- Keeps an aluminium piston of 24.4 mm from touching its 25 mm anodised bore.
- Datum: the front wall of the piston's groove. The groove is 20.96 mm in diameter and 1.2 mm wide; a 21.96 mm seat follows and ends at 2.2 mm.
- The part goes on from the seat's open end and must stay put while the piston reverses.
- Sliding speed up to 500 mm/s over 30.5 mm, lightly greased. The payload acts along the axis, so only small side forces arise.
- It need not seal; a separate seal does that.
- -20 to +80 °C.
- 5,000 pieces a year.

Light side load and reversing motion call for a slippery, springy plastic. Acetal does both, and moulding forms the small retaining rib without machining.

The ring is 24.8 mm outside: 0.1 mm from the bore when centred, while the piston itself has 0.3 mm. It therefore touches first. It is 2 mm wide, and its front half carries a rib 1 mm wide and 0.5 mm high that drops into the groove.

A 1.2 mm gap lets the ring spring over the 21.96 mm seat and gives thermal growth somewhere to go. Opening the rib from 21 mm strains the acetal by less than 1 %.

The gate is opposite the gap, so the melt flows round both sides and leaves no weld line. A flat 0.2 mm deep keeps the gate's scar off the bore.

The model, in CadQuery:

```python
"""Wear band. Its rear face is at z = 0 and +z points to the front: the ribbed end, at z = 2, faces the groove's front wall."""

import cadquery as cq

BORE = 25
MOULDED_PLAY = 0.2  # on the fits of moulded pieces
BAND_D = BORE - MOULDED_PLAY
BAND_BORE = 22
BAND_WIDTH = 2
BAND_RIB = 1  # width of the rib that keeps the band in its groove
BAND_RIB_HEIGHT = 0.5
BAND_GAP = 1.2
BAND_GATE_FLAT = 0.2  # keeps the gate's scar off the bore

# A split ring that keeps the piston off the bore; its rib snaps into the piston's groove
band = (
    cq.Workplane("XY")
    .circle(BAND_D / 2)
    .circle(BAND_BORE / 2 - BAND_RIB_HEIGHT)
    .extrude(BAND_WIDTH)
    .cut(cq.Workplane("XY").box(BAND_D, BAND_GAP, BAND_WIDTH, centered=(False, True, False)))
    .cut(
        cq.Workplane("XY")
        .box(BAND_D, BAND_D, BAND_WIDTH, centered=(False, True, False))
        .translate((BAND_GATE_FLAT - 1.5 * BAND_D, 0, 0))
    )
    .cut(cq.Workplane("XY").circle(BAND_BORE / 2).extrude(BAND_WIDTH - BAND_RIB))
)

result = band
```
